Inside a furnace head, a hot can hangs from a cooler end cap. This part connects the two and should pass little heat. Datum: the can's axis; 0° points down.
- Can: Ø42 mm, 0.5 mm stainless sheet, 325 °C, to be joined permanently. With its heater it weighs about 0.2 kg. Its far end rests in a second cap, free to slide.
- Cap: flat ring face from Ø44 to Ø56.6 mm, at about 135 °C, with M3 threads at radius 25.5 mm, at 60°, 180° and 300°.
- Surrounding sleeve: Ø58 mm inside, with a weld bead along it at 18°; the part slides through it.
- At 0° a wiring bush with a Ø11 mm rim slides along the can past this part, with its leads.
- 3,000 a year.

A flat ring does this job, laser-cut from 1 mm stainless steel 304, which conducts poorly and can be tack welded to the can.

The ring is Ø57, 0.5 mm clear of the sleeve, and Ø45 inside, so most of it stands 1.5 mm off the can. Only four toes reach in to Ø42.1, each 4 mm wide before the gap below trims two of them. They touch about 14.5 mm of the can's 132 mm rim, a ninth, and that is this part's only metal path from the can. The tacks go on the toes.

A 22 mm gap at the bottom lets the bush and its leads slide past, clears the sleeve's weld bead and makes the ring a C. Three Ø3.4 holes match the cap's threads, with 1.3 mm of metal on either side, enough for a heater of 2 N.

CAD program (FreeCAD, mm):

```python
"""Support. Holds the jacket to the front cap; open below (+X), where the lead bush slides in"""

from math import cos, radians, sin
import FreeCAD as App
import Part
from FreeCAD import Vector

M3_CLEAR = 3.4
POCKET_D = 44
SUPPORT_D, SUPPORT_T, SUPPORT_GAP, SUPPORT_R, SUPPORT_ANGLES = 57, 1, 22, 25.5, (60, 180, 300)
TOE_W, TOE_ANGLES = 4, (35, 120, 240, 325)  # the jacket meets this ring only through narrow toes, which pass little heat
JACKET_D = 42
SUPPORT_SCREWS = [(SUPPORT_R * cos(radians(a)), SUPPORT_R * sin(radians(a))) for a in SUPPORT_ANGLES]

ring = Part.makeCylinder(SUPPORT_D / 2, SUPPORT_T).cut(Part.makeCylinder(POCKET_D / 2 + 0.5, SUPPORT_T))
toe = Part.makeBox(4, TOE_W, SUPPORT_T, Vector(POCKET_D / 2 - 2, -TOE_W / 2, 0))
toes = [toe.rotated(Vector(0, 0, 0), Vector(0, 0, 1), a) for a in TOE_ANGLES]
support = ring.multiFuse(toes).removeSplitter()

support = support.cut(Part.makeCylinder(JACKET_D / 2 + 0.05, SUPPORT_T))
support = support.cut(Part.makeBox(SUPPORT_R, SUPPORT_GAP, SUPPORT_T, Vector(SUPPORT_R / 2, -SUPPORT_GAP / 2, 0)))
for x, y in SUPPORT_SCREWS:
    support = support.cut(Part.makeCylinder(M3_CLEAR / 2, SUPPORT_T, Vector(x, y, 0)))

result = support.removeSplitter()
Part.show(result)
```
